Players put a quarter (24.26 x 1.75 mm) through this button, and press it to clear a jam. Two go in each game cabinet, so 4,000 a year. It should glow red from a small lamp behind.

Datum: the door's front face, on the button's centre; x right, y up.

The housing's opening is 35.5 x 37.5; its front wall lies from 7 to 9 in front of the door. Inside, 49 x 42 is free. The coin goes in upright at x 8, through a door slot 7.2 wide. At x -4, y -1 the door has a Ø9.2 hole and, 24.5 to 25.7 behind its front face, a guide with a Ø7.9 hole. The acceptor's lever waits 27.9 behind and must be pushed about 4.6. A Ø11 return spring around that axis, 12.5 long at rest, sits on the door. Expect thumbs pushing at 50 N.

Light and hard thumbs point to polycarbonate, moulded in red.

The button has a 5 mm stroke: 0.4 mm to reach the lever and 4.6 mm to push it. Its face stands 14.5 mm in front of the door, so it is still 0.5 mm proud of the housing when pressed. A 2 mm flange, 40 x 41, stops it against the housing at rest and against the door when pressed, so the thumb's force ends in the door and not in the lever.

The stem is a cross of two 1.8 mm ribs, which cools more evenly than a solid bar. It tapers from 8 to 7.3 mm over 40 mm to leave the mould, and runs in the guide with about half a millimetre of play. The housing and this guide, over 30 mm apart, keep the button straight.

The coin slot is 3.2 x 26.4. Behind it two ribs, 4.6 mm apart, keep the coin upright on its way to the door.

CAD program (FreeCAD, mm):

```python
"""Reject button."""

import math

import FreeCAD as App
import Part
from FreeCAD import Vector

SIDES = (-1, 1)
DRAFT = 1
INLET_H = 9
REJECT = (35, 37, 2)
REJECT_H = 14.5
SLOT_X, SLOT = 8, (3.2, 26.4)  # for the 25 cent coin, 24.26 x 1.75
WALL = 2
REJECT_STROKE = 5
STEM = (-4, -1)
STEM_W = 8
STEM_T = 1.8
STEM_TIP = 27.5

X, Z = Vector(1, 0, 0), Vector(0, 0, 1)


def frustum(width, depth, height, inset_x, inset_y):
    """Block on the XY plane, each side leaning in by its inset at the top."""
    x, y = width / 2, depth / 2
    wedge = Part.makeWedge(
        -x, 0, -y, inset_y - y, inset_x - x,
        x, height, y, y - inset_y, x - inset_x,
    )
    return wedge.rotated(Vector(), X, 90)


def rounded(width, depth, radius, height, taper, fillet):
    """Drafted block with round corners and a filleted top."""
    inset = height * math.tan(math.radians(taper))
    x, y = width / 2 - radius, depth / 2 - radius
    parts = [
        frustum(width, 2 * y, height, inset, 0),
        frustum(2 * x, depth, height, 0, inset),
    ]
    for i, (sx, sy) in enumerate(((1, 1), (-1, 1), (-1, -1), (1, -1))):
        corner = Part.makeCone(radius, radius - inset, height, Vector(), Z, 90)
        corner = corner.rotated(Vector(), Z, 90 * i)
        parts.append(corner.translated(Vector(sx * x, sy * y, 0)))
    block = parts[0].multiFuse(parts[1:]).removeSplitter()
    top = [e for e in block.Edges if e.CenterOfMass.z > height - 0.01]
    return block.makeFillet(fillet, top)


inside = REJECT_H - WALL
button = rounded(*REJECT, REJECT_H - REJECT_STROKE, 0.6, 0.8)
button = button.translated(Vector(0, 0, REJECT_STROKE))

# the flange stops it against housing and door
flange_w, flange_d = REJECT[0] + 5, REJECT[1] + 4
flange = Part.makeBox(
    flange_w,
    flange_d,
    INLET_H - WALL - REJECT_STROKE,
    Vector(-flange_w / 2, -flange_d / 2, REJECT_STROKE),
)
flange = flange.makeFillet(2, [e for e in flange.Edges if e.BoundBox.ZLength > 1])
button = button.fuse(flange).removeSplitter()

# cored, with two ribs that guide the coin
core_w, core_d = REJECT[0] - 2 * WALL, REJECT[1] - 2 * WALL
left, right = [SLOT_X + s * (SLOT[0] / 2 + 1.3) for s in SIDES]
for x0, x1 in (
    (-core_w / 2, left - 0.6),
    (left + 0.6, right - 0.6),
    (right + 0.6, core_w / 2),
):
    pocket = rounded(x1 - x0, core_d, 0.8, inside - REJECT_STROKE, DRAFT, 0.5)
    button = button.cut(pocket.translated(Vector((x0 + x1) / 2, 0, REJECT_STROKE)))

# stem, a cross of two ribs
stem_l = inside + STEM_TIP
inset = stem_l * math.tan(math.radians(0.5))
for size in ((STEM_W, STEM_T), (STEM_T, STEM_W)):
    rib = frustum(*size, stem_l, inset, inset).rotated(Vector(), X, 180)
    button = button.fuse(rib.translated(Vector(*STEM, inside)))

slot = Part.makeBox(*SLOT, WALL, Vector(SLOT_X - SLOT[0] / 2, -SLOT[1] / 2, inside))
result = button.cut(slot).removeSplitter()
Part.show(result)
```
